This is the visible face of a square drawer, 3,000 a year. It lies inside an opening 306 mm wide and 308 mm high. It must not bind in it between 40 and 60 % humidity.

Take the centre of its flat back as the datum. The back rests on the drawer box, whose end is 240 mm high, centred and 9 mm thick. The case's front edge is 39 mm ahead of the back, and nothing should pass it.

A brass knob, 12 mm across and 25 mm long, stands at the centre and ends level with that edge. It is held by an M4 screw from inside the box, and fingers must be able to pinch it. Pulls reach 30 N.

The face carries a round hollow, at least 220 mm across and 8 mm deep. It must be possible to sand and refinish it.

Carving and later sanding rule out veneer, so the blank is edge-glued teak with level grain. In height it moves about 2 mm, in width hardly at all. I therefore leave 3.5 mm above and below and 2 mm at the sides: 302 x 301 mm.

The knob's length puts its seat 14 mm from the back, a small flat 12.5 mm across with a 4.5 mm hole. Round it a shallow dish of 680 mm radius rises to a rim about 26 mm thick. That makes the hollow about 250 mm across and 11 mm deep, and gives the fingers room round the knob. Outside the rim the face falls away like a cushion, to 12 mm at the edges.

Four screws hold the front to the box. Their 2.8 mm pilots are 16.5 mm deep and lie under the rim, at ±105 and ±64 mm; in the middle of the dish they would break through.

It is drilled and squared from behind, then carved with a ball cutter. A flat cutter makes the knob's seat.

The part in CadQuery (millimetres):

```python
"""Drawer front."""

import cadquery as cq

WIDTH = 990
HEIGHT = 880
CLEARANCE = 210  # floor to case
PANEL = 18
OPEN_W = (WIDTH - 4 * PANEL) / 3
OPEN_H = (HEIGHT - CLEARANCE - 3 * PANEL) / 2
FRONT_SCREW = dict(d=4, length=25, head=12, head_h=2.5, pilot=2.8)  # washer head
TIP_ROOM = 0.5  # under a screw's point
GAP_W, GAP_H = 2, 3.5  # round a front; the larger gap is across its grain
FRONT_W, FRONT_H = OPEN_W - 2 * GAP_W, OPEN_H - 2 * GAP_H  # edge-glued boards, grain level
CUSHION = [(12, 0, 2), (21, 14, 55), (28, 34, 112)]  # thickness, inset from the edge, corner radius
EDGE_T, FRONT_T = CUSHION[0][0], CUSHION[-1][0]
DISH_R, DISH_FLOOR = 680, 15
SEAT_D, SEAT_Z = 12.5, 14  # flat under the knob
M4_HOLE = 4.5
FRONT_SCREWS = [(x, z) for x in (-105, 105) for z in (-64, 64)]
END_T = 9


def pilot(screw, grip):
    """Diameter and depth of the pilot hole for a screw that first passes so much."""
    return screw["pilot"], screw["length"] - grip + TIP_ROOM


FRONT_PILOT = pilot(FRONT_SCREW, END_T)


def cushion():
    """The front's rounded face, before the dish is carved."""
    sections = []
    for thickness, inset, radius in CUSHION:
        outline = (
            cq.Workplane("XY", origin=(0, 0, thickness))
            .rect(FRONT_W - 2 * inset, FRONT_H - 2 * inset)
            .val()
        )
        sections.append(outline.fillet2D(radius, outline.Vertices()))
    return cq.Workplane(obj=cq.Solid.makeLoft(sections))


dish = cq.Workplane("XY", origin=(0, 0, DISH_FLOOR + DISH_R)).sphere(DISH_R)
pilot_d, pilot_depth = FRONT_PILOT
pilots = cq.Workplane("XY").pushPoints(FRONT_SCREWS).circle(pilot_d / 2).extrude(pilot_depth)

front = (
    cq.Workplane("XY")
    .box(FRONT_W, FRONT_H, EDGE_T, centered=(True, True, False))
    .edges("|Z")
    .fillet(CUSHION[0][2])
    .union(cushion())
    .cut(dish)
    .copyWorkplane(cq.Workplane("XY", origin=(0, 0, FRONT_T)))
    .pushPoints([(0, 0)])
    .cboreHole(M4_HOLE, SEAT_D, FRONT_T - SEAT_Z)
    .cut(pilots)
)

result = front
```
